Between a centrifuge's chamber floor and its motor is a ring-shaped gap. Your part closes it, so that spilled water or ethanol stays in the chamber, while the motor sways on soft mounts.

Radii are from the rotor axis, heights from the bench. The floor is 1 mm stainless sheet, top face at 105, with a hole of radius 119. Under it, insulation starts at radius 124. The motor's top face is at 108 and has a radius of 75. A screwed cover presses down there and leaves a 1.6 mm gap from radius 55 to 80. Farther out, the cover's underside slopes down to 108 and ends at radius 128; keep below it.

The chamber runs from −10 to 40 °C. The part is fitted by hand from above, and comes out whenever the motor does. One per machine, 2,500 machines a year.

It must seal two edges and bend between them, so it is one moulded rubber ring. EPDM stands water, ethanol and the cold.

At the outside, a groove snaps over the edge of the floor's hole. It is 0.6 mm wide for the 1 mm sheet, so the lips grip with 0.4 mm of squeeze. The groove's root is also 0.4 mm larger in radius than the hole. The lower lip ends at radius 124, where the insulation starts.

At the inside, a flat flange 2 mm thick lies in the cover's 1.6 mm gap, again squeezed by 0.4 mm. It needs no screws of its own.

The web between is 2 mm thick, so it gives as the motor sways. From the motor it falls 3 mm outward, so liquid runs toward the chamber floor and not to the motor. Its outer part lies at 107, 1 mm below the cover.

CAD program (OpenSCAD, mm):

```openscad
// Boot. Its groove grips the edge of the bowl's hole; the motor cover squeezes its inner flange. It falls outward, so that it drains into the bowl.

$fn = 360;

BOWL_T = 1;
BOWL_Z = 105;
BOWL_HOLE = 119;
JACKET_HOLE = BOWL_HOLE + 5;
BOOT_NIP = 0.4;
MOTOR_D = 150;
MOTOR_Z = [26, 108];

r = BOWL_HOLE;
z = BOWL_Z;
top = MOTOR_Z[1];
low = z - BOWL_T + BOOT_NIP / 2;
high = z - BOOT_NIP / 2;

rotate_extrude()
    polygon([
        [56, top],
        [MOTOR_D / 2 + 2, top],
        [MOTOR_D / 2 + 10, z],
        [r - 2, z],
        [r - 2, z - 3],
        [JACKET_HOLE, z - 3],
        [JACKET_HOLE, low],
        [r + BOOT_NIP, low],
        [r + BOOT_NIP, high],
        [r + 6, high],
        [r + 6, z + 2],
        [MOTOR_D / 2 + 10.5, z + 2],
        [MOTOR_D / 2 + 2.5, top + 2],
        [56, top + 2]
    ]);
```
